- Plain bearing for a hard chromed guide rod, 39.89 mm in diameter, that slides 150 mm at up to 0.7 m/s.
- Play wanted on the rod once fitted: 0.06 to 0.07 mm.
- Seat: 50 mm H7 bore in an aluminium casting, 60 long, behind a recess 55 wide and 14 deep.
- A felt wiper lies against the bush's outer face, which must stand 11 inside the casting's end.
- Radial load: 2.0 kN sliding, up to 4.2 kN while the slide is braked or held at an end.
- Grease reaches the inner end; the line outside is dusty.
- 1,200 a year.

Phosphor bronze runs well on greased hard chrome and stands edge load, and drawn tube leaves little to turn away. Seat and bore are cut in one chucking so that they run true to each other.

The outside is 50.07 mm, a press fit in the H7 seat. The press closes the 40 mm bore slightly, which brings the 0.11 mm of free clearance down to the play asked for. A 54 x 3 mm collar lands on the recess floor and puts the outer face 11 mm in.

Two grooves, 3 mm wide and 0.8 deep, hold grease along the 60 mm length. Without them and the lead-ins, 52 mm bears: 4,200 / (40 x 52) = 2.0 MPa at the ends of the stroke and 1.0 MPa between them. The 1 mm lead-ins let the rod enter both bushes in line.

The part in CadQuery (millimetres):

```python
"""Guide bush. z = 0 is the collar's outer face."""

import cadquery as cq

GUIDE_D = 40
PRESS = 0.07
LEAD = 1  # lead-in at both ends of the bore; the one on the outside is half as deep and twice as long
BUSH_D, BUSH_L, BUSH_COLLAR_D, BUSH_COLLAR_T = 50, 60, 54, 3
GREASE_GROOVE_D, GREASE_GROOVE_W, GREASE_GROOVES = 41.6, 3, (20, 40)


def revolved(*points):
    """A round piece about Z, from the (diameter, z) corners of half its section."""
    return cq.Workplane("XZ").polyline([(d / 2, z) for d, z in points]).close().revolve(360, (0, 0), (0, 1))


seat = BUSH_D + PRESS
bush = revolved((GUIDE_D + 2 * LEAD, 0), (BUSH_COLLAR_D, 0), (BUSH_COLLAR_D, BUSH_COLLAR_T), (seat, BUSH_COLLAR_T), (seat, BUSH_L - 2 * LEAD),
                (seat - LEAD, BUSH_L), (GUIDE_D + 2 * LEAD, BUSH_L), (GUIDE_D, BUSH_L - LEAD), (GUIDE_D, LEAD))
for z in GREASE_GROOVES:
    bush = bush.cut(cq.Workplane("XY", origin=(0, 0, z - GREASE_GROOVE_W / 2)).circle(GREASE_GROOVE_D / 2).extrude(GREASE_GROOVE_W))

result = bush
```
